This is the skin of a drone's right wing between the boom and the joint of the outer panel, 295 mm further out; it gives the wing its Clark Y shape of 315 mm chord and passes air loads of 1.25 kPa to two spars. From the leading edge at the boom's centre plane, on the wing's flat underside, a 40 x 30 mm spar with 3 mm corners is centred 100 mm aft and 18 mm up, and a 10 mm tube 215 mm aft and 12 mm up. A 12 mm thick metal rib, 1.1 mm inside the outer surface, is centred on the boom plane and shared with the next skin; there 18 mm bushes come from below, and M6 bolts with 10.5 mm heads from above, at 68 and 235 mm aft. An M5 bolt with a 9.5 mm head sits on the spar 95 mm aft and 235 mm out. A cable runs the whole length, and 60 skins are made a year.

The spars carry the bending, so this piece only has to hold its shape. Sintered PA12 gives skin, ribs and spar seats in one piece, with no mould.

The skin is 1 mm thick. Ribs of 1.5 mm stand 100 and 197 mm out, and a 3 mm rib closes the outer end. Six stringers, 0.8 mm thick and 8 mm deep, stiffen the upper skin, which bending compresses; it is thicker over the main spar.

The main seat leaves 0.2 mm for glue on each side. The rear one leaves 0.5 mm of play all round and gets no glue: its tube is bonded in the metal rib. The spars slide in dry, and epoxy enters above the main spar through 2 mm ports at the two inner ribs. The inboard end is open for 6.1 mm and laps half of the metal rib.

Two windows in every rib pass the cable and let loose powder out. Half holes at the boom plane clear bushes (18.8 mm) and bolt heads (11.5 mm), and a 10.5 mm hole reaches the M5 bolt.

The part in FreeCAD (millimetres):

```python
"""Right wing stub, built on the left and mirrored at the end.

x runs forward from the leading edge, y to the left from the aircraft's centre plane, z up; the boom's centre plane lies at y = -615 and the wing's flat underside at z = 436."""

import FreeCAD as App
import Part
from FreeCAD import Vector
from math import sin, sqrt, tan

BOND, SEAT_BOND = 0.1, 0.2  # glue lines: close ones, and those all round the main spar in its sintered seat, whose width holds only 0.3
PORT_D = 2  # spars go in dry; epoxy is injected through ports in the upper skins, which are then sanded flush
SEAM = 0.8  # added to the bushes' diameter for their holes
WING_FOIL = ((-20, 0), (-15, 0.12), (-10, 0.42), (-5, 0.93), (-1.25, 1.93), (0, 3.5), (1.25, 5.45), (5, 7.9), (10, 9.6), (20, 11.36),
             (30, 11.7), (40, 11.4), (50, 10.5), (60, 9.15), (70, 7.35), (80, 5.25), (90, 2.9), (100, 0))
TRAILING_EDGE, SKIN = 1.2, 1.0
CENTRE_SPAN, BOOM_Y, CHORD, WING_Z = 910, 615, 315, 436
RIB_T = 1.5
END_RIB_T = 3
HARD_RIB_T = 12
STUB_RIBS = (715, 812)
SPAR_X = -100
SPAR_Z = 454
SPAR = (40, 30)
SPAR_R = 3
REAR_SPAR_X = -215
REAR_SPAR_Z = 448
REAR_SPAR_D = 10
STRINGER, STRINGER_X, SOFFIT_Z = (0.8, 8), (-46, -78, -122, -150, -178, -205), 471
RIB_WINDOWS = (((-18, 443), (-56, 441), (-56, 461), (-18, 455)), ((-130, 440), (-200, 440), (-200, 455), (-130, 463)))
SEAT_BOLTS = ((-68, 467), (-235, 451))  # M6 bolts: x and the height at which their heads rest on the metal rib
BOLT_X = [x for x, _ in SEAT_BOLTS]
JOINER_X = -95
JOINER_BOLT_Y = 60
BUSH_D = 18


def studs(places, d, z):
    """A pattern of upright cylinders, each from z[0] to z[1]."""
    return [Part.makeCylinder(d / 2, z[1] - z[0], Vector(x, y, z[0])) for x, y in places]


def outline(points, r=0):
    """A face in (x, z) through points, its corners rounded by r."""
    corners = [Vector(x, 0, z) for x, z in points]
    if not r:
        return Part.Face(Part.makePolygon(corners + corners[:1]))
    arcs = []
    for k, p in enumerate(corners):
        u = (corners[k - 1] - p).normalize()
        v = (corners[(k + 1) % len(corners)] - p).normalize()
        half = u.getAngle(v) / 2
        reach = r / tan(half)
        middle = p + (u + v).normalize() * (r / sin(half) - r)
        arcs.append((p + u * reach, middle, p + v * reach))
    edges = []
    for k, arc in enumerate(arcs):
        edges.append(Part.LineSegment(arcs[k - 1][2], arc[0]).toShape())
        edges.append(Part.Arc(*arc).toShape())
    return Part.Face(Part.Wire(edges))


def oblong(x, z, r=0):
    return outline([(x[0], z[0]), (x[1], z[0]), (x[1], z[1]), (x[0], z[1])], r)


def prism(face, span):
    """Extrudes a face in (x, z) along y."""
    return face.translated(Vector(0, span[0], 0)).extrude(Vector(0, span[1] - span[0], 0))


def both(half, centre=0):
    return centre - half, centre + half


def smooth(xs, ys, x):
    """A curve through the given values that never overshoots them."""
    rates = [(d - c) / (b - a) for a, b, c, d in zip(xs, xs[1:], ys, ys[1:])]
    slopes = [rates[0], *(2 * p * q / (p + q) if p * q > 0 else 0 for p, q in zip(rates, rates[1:])), rates[-1]]
    k = min(max(sum(v <= x for v in xs) - 1, 0), len(xs) - 2)
    h = xs[k + 1] - xs[k]
    t = (x - xs[k]) / h
    return (1 + 2 * t) * (1 - t) ** 2 * ys[k] + t * (1 - t) ** 2 * h * slopes[k] + t * t * (3 - 2 * t) * ys[k + 1] + t * t * (t - 1) * h * slopes[k + 1]


def foil_height(t):
    """Height of the section at the station t * t of its chord; t is negative on the underside."""
    heights = [h * CHORD / 100 for _, h in WING_FOIL[:-1]] + [TRAILING_EDGE]
    return smooth([sqrt(abs(u) / 100) * (1 if u > 0 else -1) for u, _ in WING_FOIL], heights, t)


def foil_points(wall=0.0, count=26):
    """The section from the start of its flat underside, round the nose, to the trailing edge; the last point closes it below."""
    start = -sqrt(-WING_FOIL[0][0] / 100)
    end = 1.0
    while wall > 0 and foil_height(end) - 2 * wall < 1.5:
        end -= 0.0005
    points = []
    for k in range(count + 1):
        t = start + (end - start) * k / count
        along = Vector(-2 * CHORD * t, (foil_height(t + 0.01) - foil_height(t - 0.01)) / 0.02, 0).normalize()
        points.append((-CHORD * t * t - wall * along.y, foil_height(t) + wall * along.x))
    return [(points[0][0], wall), *points[1:], (points[-1][0], wall)]


def wing_section(wall=0.0):
    *points, last = [Vector(x, 0, WING_Z + z) for x, z in foil_points(wall)]
    curve = Part.BSplineCurve()
    curve.interpolate(Points=points, Parameters=[float(k) for k in range(len(points))])
    return Part.Face(Part.Wire([
        curve.toShape(),
        Part.LineSegment(points[-1], last).toShape(),
        Part.LineSegment(last, points[0]).toShape(),
    ]))


def wing_depth(x):
    return foil_height(sqrt(-x / CHORD))


def tube_seat(size, x, gap, span, z=SPAR_Z):
    return prism(oblong(both(size[0] / 2 + gap, x), both(size[1] / 2 + gap, z), SPAR_R), span)


def rear_seat(d, span):
    return Part.makeCylinder(d / 2, span[1] - span[0], Vector(REAR_SPAR_X, span[0], REAR_SPAR_Z), Vector(0, 1, 0))


def glue_ports(places):
    return studs(places, PORT_D, (SPAR_Z, WING_Z + 50))


def stiffened(room):
    """A room of the centre wing less the stringers, and less the thicker skin over the spar."""
    thick, deep = STRINGER
    blades = [oblong(both(thick / 2, x), (WING_Z + wing_depth(x) - SKIN - deep, WING_Z + 50)) for x in STRINGER_X]
    return room.cut([*blades, oblong(STRINGER_X[2:0:-1], (SOFFIT_Z, WING_Z + 50))])


def centre_shell(span, ribs, end_rib):
    """A length of the centre wing; its open end is bonded over the seat rib."""
    shell = prism(wing_section(), span)
    lap = HARD_RIB_T / 2 + BOND
    walls = [span[0] + lap, *(y for rib in ribs for y in both(RIB_T / 2, rib)), span[1] - end_rib]
    room = stiffened(wing_section(SKIN))
    cuts = [prism(wing_section(SKIN), both(lap, span[0]))]
    for bay in zip(walls[::2], walls[1::2]):
        cuts.append(prism(room, bay))
    for window in RIB_WINDOWS:
        cuts.append(prism(stiffened(outline(window, 4)), span))
    cuts.append(tube_seat(SPAR, SPAR_X, SEAT_BOND, span))
    cuts.append(rear_seat(REAR_SPAR_D + 1, span))
    cuts += glue_ports([(SPAR_X, y) for y in ribs])
    for tool in cuts:
        shell = shell.cut(tool)
    return shell


def seat_holes(y, d):
    places = [(x, y) for x in BOLT_X]
    return studs(places, d, both(5, WING_Z)) + studs(places, 11.5, (REAR_SPAR_Z, WING_Z + 50))


def make_left_wing_stub():
    stub = centre_shell((BOOM_Y, CENTRE_SPAN), STUB_RIBS, END_RIB_T)
    holes = seat_holes(BOOM_Y, BUSH_D + SEAM)
    holes += studs([(JOINER_X, CENTRE_SPAN - JOINER_BOLT_Y)], 10.5, (SPAR_Z, WING_Z + 50))
    for hole in holes:
        stub = stub.cut(hole)
    return stub.removeSplitter()


part = make_left_wing_stub()

result = part.mirror(Vector(0, 0, 0), Vector(0, 1, 0))
Part.show(result)
```
